Closing the motor side of a sprayer's wheel drive, this part also carries the parking brake. From the motor axis, seen from outside with Y toward the connector, the case's rim follows circles of radius 94 at (0, 0) and 72 at (0, 150). M6 threads lie at (±96, 0), (±79, 100), (−55, 196) and (55, −79), and M12 threads at (51.8, 193.2) and (−26.9, −100.5). A 50 mm wide fork tine lies flat against the outside, over the line through the M12 threads, and its screws pass through to the case with 400 N m of peak torque. The 4 N m brake hangs inside on three M4 threads on a 72 mm circle, at 75°, 195° and 315°; M4 jack screws must reach it at −15° and 165°. The room is sealed against mud, with liquid flange sealant on the rim, but has to breathe. We need 800 a year.

The part is flat and has to be clamped between two flat faces, so a laser-cut plate does it, with no mould. I choose 5052-H32, 6 mm thick, painted.

The outline follows the rim, with round lobes where the screw bosses stand out. One brake screw, at 75°, lies under the tine, so all three are countersunk. A 9.2 mm countersink is 2.35 mm deep and leaves 3.65 mm of plate under it. The brake loads each screw with only 4 / (3 × 0.036) = 37 N.

The wheel torque passes through the two 12.5 mm holes, 304 mm apart: 400 / 0.304 = 1.3 kN each, with the plate clamped solid.

The two jack-screw holes are tapped M6, so that short screws can plug them. A breather's M12 × 1.5 thread at (−25, 190) lies clear of the tine and has four turns in the 6 mm.

CAD program (CadQuery, mm):

```python
"""Drive cover."""

import math
import cadquery as cq

CLEAR, COUNTERSINK = {3: 3.4, 4: 4.5, 5: 5.5, 6: 6.6, 8: 9, 10: 11, 12: 13.5}, 9.2
PLATE_T = 6
CASE_R = 94
LOBE_R = 72
LOBE_Y = 150
CASE_LEAN = 15
CASE_BOLT_R = (200, -104)  # the outer tine's two screws, above and below the axle
CASE_SCREWS = [(96, 0), (-96, 0), (79, 100), (-79, 100), (-55, 196), (55, -79)]
BRAKE_PCD = 72
BREATHER_AT = (-25, 190)


def sin(angle):
    return math.sin(math.radians(angle))


def cos(angle):
    return math.cos(math.radians(angle))


def pattern(d, count, start=0):
    """Points on a pitch circle."""
    return [(d / 2 * cos(start + 360 * k / count), d / 2 * sin(start + 360 * k / count)) for k in range(count)]


CASE_BOLTS = [(r * sin(CASE_LEAN), r * cos(CASE_LEAN)) for r in CASE_BOLT_R]
CASE_BOSSES = [(*place, 15) for place in CASE_BOLTS] + [(*place, 9) for place in CASE_SCREWS]


def case_plan():
    """The outline of a band round the case and lobe circles."""
    out = math.degrees(math.asin((CASE_R - LOBE_R) / LOBE_Y))
    case_x, case_y = CASE_R * cos(out), CASE_R * sin(out)
    lobe_x, lobe_y = LOBE_R * cos(out), LOBE_Y + LOBE_R * sin(out)
    return (
        cq.Workplane("XY")
        .moveTo(case_x, case_y)
        .lineTo(lobe_x, lobe_y)
        .threePointArc((0, LOBE_Y + LOBE_R), (-lobe_x, lobe_y))
        .lineTo(-case_x, case_y)
        .threePointArc((0, -CASE_R), (case_x, case_y))
        .close()
    )


BRAKE_HOLES, RELEASE_HOLES = pattern(BRAKE_PCD, 3, start=90 - CASE_LEAN), pattern(BRAKE_PCD, 2, start=-CASE_LEAN)  # the brake is released from either side of the tine


def make_drive_cover():
    cover = case_plan().extrude(PLATE_T)
    for x, y, r in CASE_BOSSES:
        cover = cover.union(cq.Workplane("XY").center(x, y).circle(r + 1).extrude(PLATE_T))
    return (
        cover.faces(">Z").workplane(origin=(0, 0, PLATE_T))
        .pushPoints(CASE_BOLTS).hole(12.5)
        .pushPoints(CASE_SCREWS).hole(CLEAR[6])
        .pushPoints(RELEASE_HOLES).hole(6)
        .pushPoints([BREATHER_AT]).hole(12)  # M12 x 1.5
        .pushPoints(BRAKE_HOLES).cskHole(CLEAR[4], COUNTERSINK, 90)
    )


result = make_drive_cover()
```
